At each end of a driverless carrier, a rubber contact edge must run ahead of the body at shin height, and this part carries it. Measured from the middle of the end face's lower edge, that face is flat to 1,035 mm on either side and then turns back in 165 × 165 mm chamfers. The contact edge's rail is 2,130 mm long and 26 mm high. Its back stands 45 mm ahead of the face, with its middle 15 mm above the lower edge; it takes M5 screws every 500 mm from −1,000 to +1,000 mm, and a 5 mm cable enters at +250 mm; plus is to the left of someone who faces the end. Rail and edge weigh 2.1 kg and pass on the push of a touch. Stones and rain reach everything here. Forty are needed a year.

The rail needs a long straight seat held 45 mm off the body. A folded ledge gives that from one sheet: 4 mm S235, cut by laser, with a flat top and a 35 mm lip bent down along the front. The lip is the rail's seat and also stiffens the top over its 2,152 mm length.

The back edge follows the flat face and both chamfers, so it can be welded to them all along. Wings carry the ledge round the corners, each with its own lip. The lips stop short of one another where the bends meet, so each can be folded separately.

Five 6.4 mm holes at 500 mm pitch take M5 clinch nuts, because the back of the lip is hard to reach once welded. A 9 mm hole passes the cable, but its bare edge would chafe it as the carrier shakes. So a rubber sleeve, 5 mm inside, 8 mm outside and 12 mm long, is glued on the cable there, with its end flush with the front of the lip; a grommet's collar would hold the rail off its seat. The ledge is painted with the body.

The part in CadQuery (millimetres):

```python
"""Bumper ledge. Top on z = 0, 35 above the end face's lower edge, y outward from that face; a lip along the front and along each wing."""

import cadquery as cq

WIDTH = 2400
HALF_W = WIDTH / 2
SKIRT_Z = 290
CORNER = 165  # upright chamfer at each corner
CLINCH = {4: 5.4, 5: 6.4, 6: 8.7}  # holes for the clinch nuts behind sheet
LEDGE_T, LEDGE_H, LEDGE_OUT, LEDGE_HALF = 4, 35, 45, 1080
EDGE_Z = 305
EDGE_SCREWS = [(x, 0) for x in range(-1000, 1001, 500)]
EDGE_CABLE_X = 250


def both_halves(half):
    """An outline from its right half, given from the bottom up."""
    return [*half, *[(-x, y) for x, y in reversed(half)]]


def folded_lip(plane, width):
    """A folded lip, centred on the plane: x outward, y up."""
    t = LEDGE_T
    return (
        cq.Workplane(plane)
        .moveTo(2 * t, -LEDGE_H)
        .lineTo(2 * t, -2 * t)
        .tangentArcPoint((0, 0), relative=False)
        .lineTo(-2, 0)
        .lineTo(-2, -t)
        .lineTo(0, -t)
        .tangentArcPoint((t, -2 * t), relative=False)
        .lineTo(t, -LEDGE_H)
        .close()
        .extrude(width / 2, both=True)
    )


reach = LEDGE_OUT - 2 * LEDGE_T
root, tip = cq.Vector(LEDGE_HALF, reach, 0), cq.Vector(HALF_W + LEDGE_T, LEDGE_T - CORNER, 0)
up = cq.Vector(0, 0, 1)

plate = (
    cq.Workplane("XY")
    .polyline(both_halves([(HALF_W - CORNER, 0), (HALF_W, -CORNER), (tip.x, tip.y), (root.x, root.y)]))
    .close()
    .extrude(-LEDGE_T)
)
front = folded_lip(cq.Plane(origin=(0, reach, 0), xDir=(0, 1, 0), normal=(1, 0, 0)), 2 * (LEDGE_HALF - LEDGE_T))
out = (root - tip).cross(up).normalized()
wing = folded_lip(
    cq.Plane(origin=(root + tip) * 0.5, xDir=out, normal=out.cross(up)),
    (root - tip).Length - 2 * LEDGE_T,
)
ledge = plate.union(front).union(wing).union(wing.mirror("YZ"))

lip_face = cq.Workplane("XZ", origin=(0, LEDGE_OUT, EDGE_Z - SKIRT_Z - LEDGE_H))
ledge = ledge.cut(lip_face.pushPoints(EDGE_SCREWS).circle(CLINCH[5] / 2).extrude(LEDGE_T))
ledge = ledge.cut(lip_face.center(EDGE_CABLE_X, 0).circle(9 / 2).extrude(LEDGE_T))  # for the cable in its 8 mm rubber sleeve

result = ledge
```
